Where the front and rear halves of a mast housing meet, one strip a side carries the front half and backs the joint against rain. The same strip must serve left and right. Datum: mast axis at the seam's mid-height, front toward -x; figures for the right side.

- Front half (ASA, 3 thick): inner face through (-44,109.7) and (-30.3,111.5). The strip is bonded here, and nothing may show outside.
- Rear half, pushed on later from behind: inner face through (-30,111.8) and (-14,111). A foam seal, 3 thick and 15 wide, goes under it and should be squeezed to 2.
- Two flat bars on the mast, 150 above and below the datum: front face at x=-28, outer ends at y=105.5, M4 screws from behind at y=99.5.
- The front half's straight edge runs from 180 below to 180 above the datum.
- Outdoors, -10 to +40 °C.
- 400 a year.

One section along a straight joint calls for an extrusion, sawn to length; the die is small. ASA matches the cover, so it bonds well and grows with it over the whole 354 mm.

The section has two parts. A base lies in front of the seam, its outer face following the cover's taper with 0.1 left for adhesive. A tongue runs 16 rearward past the seam, 3 to 4 thick; its inner face, at y=106, clears the bars' ends by 0.5. Its outer face lies 2 inside the rear half, parallel to it, which gives the foam its squeeze and lets the rear half slide on.

The base reaches inward to y=94.5, so that the bars' screws at 99.5 have material round them. Its rear face at x=-28 stops on the bars. Two holes, 5.6 across and 8 deep, take heat-set M4 inserts without breaking through to the front. Holes of 5 would be 0.6 too narrow for the usual M4 insert, which would push up a rim of plastic on the face that stops on the bars. At 5.6 they still leave 2.2 to the base's inner edge.

The strip is symmetrical about its mid-length, so turned over it fits the other side.

CAD program (CadQuery, mm):

```python
"""Seam strip. Bonded in the front cover: its tongue laps the seam, and its flange is screwed to the bars from behind."""

import math
import cadquery as cq

SIDES = (-1, 1)  # below and above the strip's middle
WALL = 3  # formed covers
FULL = 0.1
SHEET = 3
MAST_R = 113
MAST_SEAM_X = -30  # the cover is parted down its sides to come off the forming tool
STRIP_L = 354
STRIP_S = 94.5
STRIP_X = (-44, -14)
LAP_S = 106
LAP_GAP = 2
BAR_PITCH = 300
BAR_SCREW_S = 99.5
FACE_X = -119
FACE_S = 103
SPINE = 50


def sin(a):
    return math.sin(math.radians(a))


def cos(a):
    return math.cos(math.radians(a))


def tan(a):
    return math.tan(math.radians(a))


def polar(r, angle):
    return r * cos(angle), r * sin(angle)


STRIP_INSERTS = [(BAR_SCREW_S, k * BAR_PITCH / 2) for k in SIDES]


def mast_line(x, inset=0):
    """The front cover's right side, drawn in by inset."""
    slope = (118.5 - FACE_S) / -FACE_X
    return 118.5 + x * slope - inset * math.hypot(1, slope)


def lap_line(x):
    """The rear cover's inner face beside the right seam."""
    x0, y0 = polar(MAST_R - WALL + FULL, 87)
    return y0 + (x0 - x) * tan(3)


(front, back), seam, face = STRIP_X, MAST_SEAM_X - 0.3, -SPINE / 2 - SHEET

strip = (
    cq.Workplane("XY")
    .polyline([
        (front + 6, STRIP_S),
        (face, STRIP_S),
        (face, LAP_S),
        (back, LAP_S),
        (back, lap_line(back) - LAP_GAP),
        (seam, lap_line(seam) - LAP_GAP),
        (seam, mast_line(seam, WALL + FULL)),
        (front, mast_line(front, WALL + FULL)),
        (front, LAP_S),
    ])
    .close()
    .extrude(STRIP_L / 2, both=True)
)

# heat-set inserts M4
inserts = (
    cq.Workplane("YZ", origin=(face, 0, 0))
    .pushPoints(STRIP_INSERTS)
    .circle(5.6 / 2)
    .extrude(-8)
)

result = strip.cut(inserts)
```
